Filter cells are stacked by hand on a fume extractor's deck, in two stacks 8 mm apart. This guide locates one stack at the corner by that gap, while cells are lowered in and while the machine rolls. Two per machine, 600 a year.

Datum: x 0 midway between the stacks, positive to the right seen from outside; y 0 on the base's outer face, positive inward; z 0 on the deck, mm.
- Stack: faces at x 4 and y 2.5, to the right of the gap. The top cell starts at z 398.
- Deck slots: 2×31.5, centred x 1.82, y 35 and 95.
- Beam below the deck: face x 1.21, M5 holes at z −29 and −69 under each slot.
- The bottom gasket seals from y 7 inward; keep the deck clear there.

Nothing may stand outside y 0. Allow for a 1 g sideways jolt on 46 kg of cells: 450 N toward the guide, 200 above the deck.

An upright corner fits both faces of the stack, so the guide is one bent piece of 1.21 mm DC01, laser cut and powder coated. A wing lies beside the stack, flush with the base, and a web stands in the gap. They leave the cells 1.3 and 1.6 mm of play.

At 471 mm tall it reaches 73 mm up the top cell, so every cell is located. The wing tapers from 227 to 51 mm and the web from 115 to 45 mm, as the bending moment falls toward the top.

The web takes a sideways push in its own plane. Two tongues, 30 mm wide and 85 mm long, pass through the deck and bolt to the beam. The upper bolts lie 229 mm below the jolt, so 450 N × 229 mm = 103 N·m puts 103 / 0.06 m = 1.7 kN in each, about 58 MPa beside a bolt hole.

The wing's foot turns in 6.5 mm and stands on the deck, short of the gasket's seal.

The model, in build123d:

```python
"""Right guide. The origin is the brief's, but here x runs to the left seen from outside, y up and z inward.
TONGUE_Y is measured from the machine's middle, and DECK_Z and GUIDE_BOLT_Z from the ground."""

from build123d import *

SHEET = 1.21  # 18 gauge
BEND = 2 * SHEET
RELIEF = 2
NARROW = 16  # length of the cylinder that cuts a bolt hole
CLEAR = {3: 3.4, 4: 4.5, 5: 5.5, 6: 6.6, 8: 9}
BASE_W = 740
DECK_Z = 484
SIDE_Y = BASE_W / 2
GUIDE_H, GUIDE_FOOT, GUIDE_HEAD, GUIDE_R = 471, 228, 52, 12
GUIDE_SOLE = 6.5  # the wing's foot is turned in and stands on the deck, outside the gasket's line of seal
GUIDE_WEB = (115, 45)  # between the stacks, at the foot and at the head
TONGUE_Y, TONGUE_W, TONGUE_H, TONGUE_R = (275, 335), 30, 85, 8
GUIDE_BOLT_Z = (415, 455)
FRONT, REAR = (-1, 0, 0), (1, 0, 0)
FAR = (0, 1, 0)
SIGNS = (-1, 1)


def seat(point, out):
    """A fastener that bears at point, with its head toward out."""
    return Plane(point, z_dir=out).location


def frame(origin, x_dir, z_dir):
    return Plane(origin, x_dir=x_dir, z_dir=z_dir).location


def twice(*places):
    """These places, and the same after half a turn about z."""
    return [*places, *(Rot(0, 0, 180) * p for p in places)]


GUIDE_AT = twice(frame((0, -SIDE_Y, DECK_Z), FRONT, FAR))
GUIDE_SCREWS = [seat((2 * SHEET, s * y, z), REAR) for s in SIGNS for y in TONGUE_Y for z in GUIDE_BOLT_Z]


def profile(corners):
    """Draws an outline in the open sketch; a corner is (x, y) or (x, y, radius)."""
    with BuildSketch(mode=Mode.PRIVATE) as outline:
        Polygon(*(corner[:2] for corner in corners), align=None)
        for x, y, radius in (corner for corner in corners if len(corner) == 3):
            fillet(outline.vertices().sort_by_distance((x, y))[0], radius)
    add(outline.sketch)


def pierce(place, fasteners, d):
    """Holes for these fasteners, in the piece that stands at this place."""
    with Locations(*(place.inverse() * p for p in fasteners)):
        Cylinder(d / 2, NARROW, mode=Mode.SUBTRACT)


def edge(x, y, heading, on=Plane.XY):
    """Where a bend starts on the face of a sheet: the middle of its line, and the way out of the sheet in degrees."""
    return Plane(on.location * Pos(x, y) * Rot(0, 0, heading))


def fold(start, width, leg, t=SHEET, angle=90, radius=None, outline=None, relieved=False):
    """A bend toward +z of start, and a flat leg, which may have an outline. Gives the edge at the end of the leg."""
    outer = (radius or t) + t
    if relieved:
        with BuildSketch(start) as notch:
            Rectangle(3 * t, width, align=(Align.MIN, Align.CENTER))
            with Locations(*((t, s * (width + RELIEF) / 2) for s in SIGNS)):
                SlotCenterToCenter(3 * t, RELIEF)
        extrude(notch.sketch, t, mode=Mode.SUBTRACT)
    with BuildSketch(Plane(start.origin, x_dir=start.y_dir, z_dir=start.x_dir)) as section:
        Rectangle(width, t, align=(Align.CENTER, Align.MIN))
    revolve(section.sketch, Axis(start.origin + start.z_dir * outer, -start.y_dir), angle)
    face = Plane(start.location * Pos(0, 0, outer) * Rot(0, -angle, 0) * Pos(0, 0, -outer))
    with BuildSketch(face) as flat:
        profile(outline) if outline else Rectangle(leg, width, align=(Align.MIN, Align.CENTER))
    extrude(flat.sketch, t, dir=face.z_dir)
    return edge(leg, 0, 0, face)


def make_left_guide():
    """A web between the stacks, whose two tongues bolt to the centre beams, and a tapered wing beside the stack, which props it on the deck."""
    root, height = SHEET + BEND, GUIDE_H - BEND
    foot, head = (w - BEND for w in GUIDE_WEB)
    low, tip = height / 2, height / 2 + BEND + TONGUE_H
    web = [(0, low), (0, -low), (head, -low, GUIDE_R), (foot, low)]
    for y in TONGUE_Y:
        outer, inner = (SIDE_Y - BEND - y + s * TONGUE_W / 2 for s in SIGNS)
        web += [(inner, low), (inner, tip, TONGUE_R), (outer, tip, TONGUE_R), (outer, low)]
    with BuildPart() as part:
        with BuildSketch():
            profile([(root, BEND), (GUIDE_FOOT, BEND), (GUIDE_HEAD, GUIDE_H, GUIDE_R), (root, GUIDE_H)])
        extrude(amount=SHEET)
        fold(edge(root, BEND + low, 180), height, foot, outline=web)
        fold(edge((root + GUIDE_FOOT) / 2, BEND, -90), GUIDE_FOOT - root - RELIEF, GUIDE_SOLE - BEND)
        pierce(GUIDE_AT[0], GUIDE_SCREWS, CLEAR[5])
    return part.part


shape = make_left_guide()

with BuildPart() as part:
    add(shape)
    mirror(about=Plane.YZ, mode=Mode.REPLACE)

result = part.part
```
